Support the free end of an air heater inside a sheet-metal duct.
- The heater is a hairpin of 8 mm tube, its legs 30 mm apart, side by side and level. It is fixed only at its root and reaches 304 mm from there. Fins cover it up to 280 mm.
- The tube's axis runs 34 mm below the duct's roof; the duct is 69 mm high inside and ends 338 mm from the root.
- The tube reaches 240 °C and must be free to grow in length. The heater weighs 0.4 kg.
- M3 screws come down through the roof 301 mm from the root, 18 mm to either side of the heater's middle.
- Fans blow through the duct, and the machine shakes.
- 800 a year, for a shop with a laser and a press brake.

Heat rules out plastics and coatings, so this is a bare angle in 1 mm stainless steel 304, laser-cut and bent once.

Its upright leg hangs 288 mm from the root, in the gap between the last fin and the end of the hairpin. One slot, 41 × 9 mm, takes both legs of the tube, which measure 38 × 8 mm together. That leaves 0.5 mm above and below and 1.5 mm at each side. The tube is carried but not gripped. From cold to 240 °C it grows about 300 × 17 × 10⁻⁶ × 220 = 1.1 mm, and simply slides through. About 15 mm of it stands beyond the sheet, so it cannot drop out.

The leg is 56 mm wide and 45 mm long, with 6.5 mm of metal under the slot. It stops well above the duct's floor and lets air pass. The 22 mm foot lies against the roof and holds two M3 clinch nuts, so the screws go in from outside. The nuts must be the hardened kind made for stainless sheet, as ordinary ones are too soft to clinch into it.

CAD program (CadQuery, mm):

```python
"""Heater rest. Carries the heater's free end, and lets it grow.

The origin is on the underside of the duct's roof, above the heater's middle, 288 mm from its root.
X points away from the root, and Z up.
"""

import cadquery as cq

THIN = 1
CLINCH_M3 = 4.2
BOX_H = 70
REST_W = 56
REST_FOOT = 22
REST_SLOT = (41, 9)
REST_HOLES = [(REST_FOOT - 9, s * (REST_W / 2 - 10)) for s in (-1, 1)]

REST_DROP = BOX_H / 2 + 10

rest = (
    cq.Workplane("XZ")
    .polyline([
        (REST_FOOT, 0),
        (0, 0),
        (0, -REST_DROP),
        (THIN, -REST_DROP),
        (THIN, -THIN),
        (REST_FOOT, -THIN),
    ])
    .close()
    .extrude(REST_W / 2, both=True)
)
rest = rest.edges(cq.selectors.NearestToPointSelector((0, 0, 0))).fillet(2 * THIN)
rest = rest.edges(cq.selectors.NearestToPointSelector((THIN, 0, -THIN))).fillet(THIN)

slot = (
    cq.Workplane("YZ")
    .center(0, THIN - BOX_H / 2)
    .slot2D(*REST_SLOT)
    .extrude(THIN)
)
rest = rest.cut(slot)

rest = (
    rest.faces(">Z")
    .workplane(origin=(0, 0, 0))
    .pushPoints(REST_HOLES)
    .hole(CLINCH_M3)
)

result = rest
```
